This part carries a finger's push from the keypad film of a garden robot to four switches on a board below. Take the panel's outer face as z = 0, with y along the row of keys.

The panel is 3 mm thick. It has 18 mm windows at y = ±10 and ±30, and six 3 mm through holes 8.5 mm to each side of the row at y = −20, 0 and 20. The film lies on z = 0. The board's face is at z = −13.1 and the switches' tops at −8.1, with a stroke of 0.25 mm. Film and switch together give at about 4 N. A display stands 15 mm to one side of the row. The part goes into the panel from below before the board is screwed on. It must work in frost and summer heat. Volume is 30,000 a year.

One soft piece can hold all four plungers in line and spring them back. Silicone stays flexible in frost, and compression moulding forms the piece in one shot, parted on its web.

The web is 24 × 80 mm and 1 mm thick, and lies under the panel. Above it the plungers are 6.4 mm across and end level with the film. Below they are 5.4 mm across and stop 0.3 mm above the switches, so that a tight fit doesn't hold a key down. A key therefore sinks 0.55 mm, and up to 0.4 mm more as 4 N squeezes the soft plunger (silicone of about 3 MPa).

Six pegs, 3.4 mm at the root, grip in the panel's 3 mm holes while the board is fitted. Under them six feet reach 0.3 mm further than the board's face. The board squeezes them, and between them the web can't drop away from the panel. Beyond the last feet it overhangs by 20 mm at each end and can sag by about 0.3 mm under the outer keys. Their plungers may then rest on the switches, but with less than 0.01 N, which doesn't press them.

CAD program (build123d, mm):

```python
"""Key mat. The panel's outer face lies at z = 202, and the row of keys at x = 395."""

import math
from functools import cache
from build123d import *

WALL = 3
BOARD_T = 1.6
PANEL_BOARD_AT = (380, 0, 187.3)
CONSOLE_Z = 202
KEYS = [(395, y) for y in (-30, -10, 10, 30)]
KEY_D = 6.4
SWITCH_H = 5
KEY_GAP = 0.3
MAT_PEGS = [(KEYS[0][0] + x, y) for x in (-8.5, 8.5) for y in (-20, 0, 20)]


def slope(degrees):
    return math.tan(math.radians(degrees))


def oblong(x0, x1, y0, y1, r=0):
    return [(x0, y0, r), (x1, y0, r), (x1, y1, r), (x0, y1, r)]


def sides(corners, z):
    """The lines and arcs through corners (x, y) or (x, y, radius)."""
    spots, bends = [Vector(*c[:2], z) for c in corners], []
    for k, (p, c) in enumerate(zip(spots, corners)):
        r = c[2] if len(c) > 2 else 0
        a, b = (spots[k - 1] - p).normalized(), (spots[(k + 1) % len(spots)] - p).normalized()
        half = math.radians(a.get_angle(b)) / 2
        reach = r / math.tan(half)
        bends.append((p + a * reach, p + (a + b).normalized() * (r / math.sin(half) - r), p + b * reach) if r else (p,))
    edges = []
    for this, after in zip(bends, bends[1:] + bends[:1]):
        edges += [Edge.make_three_point_arc(*this)] if len(this) > 1 else []
        edges.append(Edge.make_line(this[-1], after[0]))
    return edges


def outline(corners, z=0):
    return Wire(sides(corners, z))


def sketch(corners, z=0, on=Plane.XY):
    """The face within an outline, at a height over a plane and facing the way that it does."""
    face = Face(outline(corners, z))
    return on * (face if face.normal_at().Z > 0 else Face(outline(corners[::-1], z)))


def pegs(spots, z0, z1, d, draft=0, on=Plane.XY):
    """Round bosses or holes of diameter d at z0, narrowing toward z1."""
    high, way = abs(z1 - z0), (0, 0, math.copysign(1, z1 - z0))
    planes = [Plane((*p[:2], z0), z_dir=way) for p in spots]
    if not draft:
        return [on * Solid.make_cylinder(d / 2, high, p) for p in planes]
    return [on * Solid.make_cone(d / 2, d / 2 - high * slope(draft), high, p) for p in planes]


@cache
def make_key_mat():
    """Four plungers on a thin web, whose six feet are squeezed between panel and board"""
    web, board, (x, y) = CONSOLE_Z - WALL, PANEL_BOARD_AT[2] + BOARD_T, KEYS[-1]
    with BuildPart() as mat:
        extrude(sketch(oblong(x - 12, x + 12, -y - 10, y + 10, 4), web - 1), amount=1)
        add(pegs(KEYS, web, CONSOLE_Z, KEY_D, 2) + pegs(KEYS, web - 1, board + SWITCH_H + KEY_GAP, KEY_D - 1, 2))
        add(pegs(MAT_PEGS, web - 1, board - 0.3, 4.4, 2) + pegs(MAT_PEGS, web, CONSOLE_Z - 0.5, 3.4, 2))
    return mat.part


result = make_key_mat()
```
